A backrest cushion with a face hole needs a rigid base. Lying face down, the patient breathes through it; at other times a padded plug fills the hole and must not fall through.

Take x from the backrest's hinge toward the head, y from the middle.
- The finished cushion runs from x = 16 to 783 mm and is 650 mm wide. Its 1 mm cover folds under the edges.
- The face hole in the padding is 204 mm along x by 106 mm, round-ended, centred at x = 614.
- The steel frame below measures x = 40 to 740, y = ±220 outside, with a cross bar at x = 458 to 498 and an end tube from x = 700.
- M6 screws come from below at x = 130 and 650, y = ±200, and are undone for re-covering.
- A patient who rolls to the side puts 1,050 N on the edge.

400 boards a year.

The frame is 440 mm wide and the cushion 650 mm, so the board has to carry its own edges, 104 mm out. With 1,050 N right at the edge, spread over 200 mm of length, the moment is 109 Nm. In 15 mm plywood that gives 14.6 MPa, which it bears without brackets.

I make the face opening smaller than the padding's hole by 22 mm all round: 160 x 62 mm. The ledge that remains carries the plug, so no separate stop is needed. The cost is a narrower way for air. The opening lies between the frame's cross bar and end tube, so no steel crosses it.

The outline follows the cushion less 1 mm for the cover: 765 x 648 mm, with 24 mm radii at the hinge, 89 mm at the head and a gently bowed head end. Four 8 mm holes take tee nuts, whose steel threads survive repeated removal. One routing program cuts outline, opening and holes.

CAD program (CadQuery, mm):

```python
"""Back board."""

from math import asin, atan2, cos, degrees, hypot, radians, sin
import cadquery as cq

GAP = 16
SET_BACK = 40
BACK_FRAME = (SET_BACK, 700)  # start, length
BACK_SCREWS = (260, 200)
BACK_PAD = (GAP, 783, 650, (25, 90, 90, 25), 25)  # x0, x1, width, radii, bow
FACE_X = 614
FACE_HOLE = (204, 106)
FACE_LEDGE = 22
BOARD_T = 15
SKIN = 1
TEE_NUT_HOLE = 8


def polar(r, angle, x=0, z=0):
    return x + r * cos(radians(angle)), z + r * sin(radians(angle))


def contour(*corners):
    """The outline of a taut line round circles (x, y, r), anticlockwise."""
    runs = []
    for (x0, y0, r0), (x1, y1, r1) in zip(corners, corners[1:] + corners[:1]):
        heading = degrees(atan2(y1 - y0, x1 - x0) - asin((r1 - r0) / hypot(x1 - x0, y1 - y0)))
        runs.append((polar(r0, heading - 90, x0, y0), polar(r1, heading - 90, x1, y1)))
    outline = cq.Workplane("XY").moveTo(*runs[0][0])
    for (_, b), (c, _) in zip(runs, runs[1:] + runs[:1]):
        outline = outline.lineTo(*b).tangentArcPoint(c, relative=False)
    return outline.close()


SIDES = (-1, 1)  # near, far


def plan(pad, skin=0):
    """A cushion's outline, drawn in by the skin."""
    x0, x1, width, (a, b, c, d), bow = pad
    y, arc = width / 2, 20 * bow
    corners = [(x0 + a, a - y, a), (x1 - bow - b, b - y, b), (x1 - arc, 0, arc), (x1 - bow - c, y - c, c), (x0 + d, y - d, d)]
    return contour(*[(u, v, r - skin) for u, v, r in corners])


def screw_points(frame, screws):
    start, length = frame
    return [(start + length / 2 + sx * screws[0], sy * screws[1]) for sx in SIDES for sy in SIDES]


result = (
    plan(BACK_PAD, SKIN)
    .extrude(BOARD_T)
    .faces(">Z")
    .workplane(origin=(0, 0, BOARD_T))
    .pushPoints(screw_points(BACK_FRAME, BACK_SCREWS))
    .hole(TEE_NUT_HOLE)
    .pushPoints([(FACE_X, 0)])
    .slot2D(FACE_HOLE[0] - 2 * FACE_LEDGE, FACE_HOLE[1] - 2 * FACE_LEDGE)
    .cutThruAll()
)
```
